Users of our bench chiller clean its air filter every month, without tools. Design the grille that holds this filter in the case's side. With its one thumb screw out, it must stay standing until someone takes it off.

Mm: x back from the case front, y from the middle (this side negative), z up from the bench.

- Case: outer face y −100. Opening x 35–169, z 36–282.5, with a notch 20 wide, centred on x 102, up to z 289.5.
- Thumb screw: M4, thread in the chassis at x 102, z 296.5.
- Shelf inside the opening: top z 38, 1.5 thick, front edge y −98. It has two slots, 24.8 along x and 4 along y, centred on x 67 and 137, y −85.9.
- Chassis deck above the grille: underside z 282, front edge y −98.2.
- Filter: 126 wide, 211 high, 9 thick.
- Cooling fins start at y −84.

An estimated 165 m³/h of room air enters here. The grille carries only itself and the filter, and gets knocked and wiped. Make 1,500 a year.

Standing by itself and coming off without tools are both settled at the foot. Two 24 mm tongues, raked back 30°, drop through the shelf's slots. Upright tongues would need a lift of about 13 mm, and the deck leaves 1 mm above the grille. Raked ones come out when the grille is leaned out about 17° and drawn off. Their corners are cut 3 mm, so they find the slots.

The grille is 1.5 mm 5052 aluminium, laser-cut, folded and powder coated.

- **Filter track.** The sides fold back 14 mm and then inwards 6.5 mm. This makes an 11 mm channel for the 9 mm filter, open at the top, where it slides out.
- **Slots.** 52 slots of 55.5 × 5 mm open 14,200 mm², so the air enters at 0.046 / 0.0142 = 3.2 m/s. The filter stands on the grille's foot at z 39.5 and ends at z 250.5, so the top slots end at z 249.45. Three more rows would fit above them, but a tenth of the open area would then lie over the filter and let dust straight to the fins. Two weak spots remain. The fins reach z 270, and those above the filter get less air. Some dust can also still pass over the filter's top, through the 2 mm of play in its channel.
- **Ear.** An 18 mm ear steps out by one sheet thickness to lie on the case, under the thumb screw.

CAD program (build123d, mm):

```python
"""Grille."""

from math import cos, radians, sin
from build123d import *

REAR, FAR, UP = Vector(1, 0, 0), Vector(0, 1, 0), Vector(0, 0, 1)
FRONT, NEAR, DOWN = -REAR, -FAR, -UP
CUT, BOTH = Mode.SUBTRACT, (-1, 1)
T = 1.5
BEND_R = 1.5
RELIEF = 4
FLANGE = 18
M4_HOLE = 4.8
HALF = 100
CORE_X = 102
GRILLE_HALF, GRILLE_TOP, GRILLE_DEEP = 66, 281, 14
SLOT_L, SLOT_W, SLOT_PITCH, SLOT_COLUMNS, SLOT_ROWS, SLOT_Z = 55.5, 5, 7.95, 62, 26, 147.575  # all below the filter's top
EAR_W, THUMB_Z, JOGGLE_Z = 18, 296.5, (283, 289)
TONGUE_X = 35
TONGUE_Y = -87
TONGUE_W = 24
TONGUE_L = 15
TONGUE_RAKE = radians(30)
SHELF_Z = 38


def side(x, z):
    """A place on the service side, upright."""
    return Plane((x, -HALF, z), REAR, NEAR).location


THUMB = side(CORE_X, THUMB_Z)


def bent(section, middle_line, width, thickness=T, radius=BEND_R):
    """Adds a strip of sheet, bent along its middle line."""
    with BuildSketch(section) as strip:
        with BuildLine():
            FilletPolyline(middle_line, radius=radius + thickness / 2)
        trace(line_width=thickness)
    extrude(strip.sketch, width / 2, both=True)


def flange(corner, out, up, width, height=FLANGE):
    """Folds a flange between two reliefs; corner is the middle of its outer edge."""
    section = Plane(tuple(corner), out, out.cross(up))
    with Locations(section.location * Pos(0, T / 2)):
        Box(2 * RELIEF, T, width + 2 * RELIEF, mode=CUT)
    bent(section, [(-RELIEF, T / 2), (-T / 2, T / 2), (-T / 2, height)], width)


def block(x, y, z, mode=Mode.ADD):
    """A box between limits."""
    with Locations((min(x), min(y), min(z))):
        Box(*(abs(b - a) for a, b in (x, y, z)), align=Align.MIN, mode=mode)


def holes(places, d, depth=3 * T):
    with Locations(*places):
        Hole(d / 2, depth)


def tongue():
    """Raked, so that it cocks in its slot when the grille leans out, and pointed, so that it finds it."""
    z = SHELF_Z + T / 2
    with BuildPart() as strip:
        bent(Plane.YZ, [(TONGUE_Y - 2, z), (TONGUE_Y, z), (TONGUE_Y + TONGUE_L * sin(TONGUE_RAKE), z - TONGUE_L * cos(TONGUE_RAKE))], TONGUE_W)
        chamfer(strip.edges().filter_by(lambda e: e.length < 2).sort_by(Axis.Z)[:2], 3)
    return strip.part


low, y = SHELF_Z + RELIEF, T / 2 - HALF
middle, height = (low + GRILLE_TOP) / 2, GRILLE_TOP - low
with BuildPart() as grille:
    block((CORE_X - GRILLE_HALF, CORE_X + GRILLE_HALF), (-HALF, T - HALF), (SHELF_Z, GRILLE_TOP))
    flange((CORE_X, -HALF, SHELF_Z), DOWN, FAR, 2 * (GRILLE_HALF - RELIEF), HALF + TONGUE_Y - 2)
    for s in BOTH:
        flange((CORE_X + s * GRILLE_HALF, -HALF, middle), REAR * s, FAR, height, GRILLE_DEEP)
        flange((CORE_X + s * GRILLE_HALF, GRILLE_DEEP - HALF, middle), FAR, FRONT * s, height, 6.5)  # filter track
        add(Pos(CORE_X + s * TONGUE_X, 0) * tongue())
    bent(Plane.YZ.offset(CORE_X), [(y, GRILLE_TOP), (y, JOGGLE_Z[0]), (y - T, JOGGLE_Z[1]), (y - T, THUMB_Z)], EAR_W)
    with Locations(THUMB):
        Cylinder(EAR_W / 2, T, 180, align=(Align.CENTER, Align.MIN, Align.MIN))
    holes([THUMB], M4_HOLE)
    with BuildSketch(Plane(side(CORE_X, SLOT_Z))):
        with GridLocations(SLOT_COLUMNS, SLOT_PITCH, 2, SLOT_ROWS):
            SlotOverall(SLOT_L, SLOT_W)
    extrude(amount=-T, mode=CUT)

result = grille.part
```
